Four of these sit in the feet of a shuffling toy robot, so 800,000 are needed a year. Each must roll forward freely and lock backward, losing no more than 2.5 mm of travel before it grips.

Datum: the middle of the axle.
- Axle: fixed steel, 2.0 mm across.
- Foot: bosses 16.6 mm apart.
- Two soft tyres: 14 mm outside, 10.3 bore when free, 3.2 wide. They run on a hard floor and must not creep toward each other.
- Pawl: 3 mm thick, on the middle plane. Its pivot is 11.6 from the axle. It drops by its own weight until its tip is 5.7 from the axle, and can lift its tip to 7.5.
- Load: up to 3 N of weight, and 3 N of grip at the tread when locked. Drops from 850 mm. Dust, no oil.

Lost travel sets the ratchet. With 20 teeth, one pitch is π x 14/20 = 2.2 mm at the tread. The teeth are 0.9 mm deep on a 13 mm ring, so their root lies just inside the pawl's tip. The ring stays 0.5 mm off the floor. At 8 mm it is much wider than the pawl, because its sides also keep the tyres apart.

The tyre seats are 10.6 mm across, which stretches the tyres by 3 %, enough to hold them without glue.

Acetal runs dry on the steel axle, with 0.25 mm of play in the bore so that dust doesn't stop it. The roller is 16 mm long, 0.3 clear of each boss.

Solid, it would cool slowly and sink. Both ends are therefore cored, leaving a 1.6 mm web, a rim of about 1.1 mm under the tyres and a thin hub on the axle. The mould parts in the middle and needs no slides.

CAD program (build123d, mm):

```python
"""Roller."""

import math
from build123d import *

DRAFT = 1.0
RUN = 0.25
WHEEL_W = 16
AXLE_D = 2
TYRE_SEAT_D = 10.6
RATCHET_D = 13
RATCHET_W = 8
RATCHET_TEETH = 20
RATCHET_DEPTH = 0.9
PAWL_BITE = 50


def tan(degrees):
    return math.tan(math.radians(degrees))


def polar(origin, distance, degrees):
    return origin[0] + distance * math.cos(math.radians(degrees)), origin[1] + distance * math.sin(math.radians(degrees))


def rod(at, d, start, end, draft=0.0):
    """A round along Z, d across at start, that narrows toward end by its draft."""
    plane = Plane((at[0], at[1], start), x_dir=(0.6, 0.8, 0), z_dir=(0, 0, end - start))
    if not draft:
        return Solid.make_cylinder(d / 2, abs(end - start), plane)
    return Solid.make_cone(d / 2, d / 2 - abs(end - start) * tan(draft), abs(end - start), plane)


step, root = 360 / RATCHET_TEETH, RATCHET_D / 2 - RATCHET_DEPTH
with BuildPart() as roller:
    with BuildSketch():
        Polygon(*(polar((0, 0), r, PAWL_BITE + k * step + a) for k in range(RATCHET_TEETH) for r, a in ((root, 0), (RATCHET_D / 2, 0), (RATCHET_D / 2, 3))), align=None)
    extrude(amount=RATCHET_W / 2, both=True)
    Cylinder(TYRE_SEAT_D / 2, WHEEL_W)
    chamfer(roller.edges().group_by(Axis.Z)[0] + roller.edges().group_by(Axis.Z)[-1], 0.3)
    for way in (1, -1):
        add(rod((0, 0), TYRE_SEAT_D - 2.2, way * WHEEL_W / 2, way * 0.8, DRAFT) - rod((0, 0), AXLE_D + 2.2, way * (WHEEL_W / 2 + 1), 0, -DRAFT), mode=Mode.SUBTRACT)
    Hole((AXLE_D + RUN) / 2)

result = roller.part
```
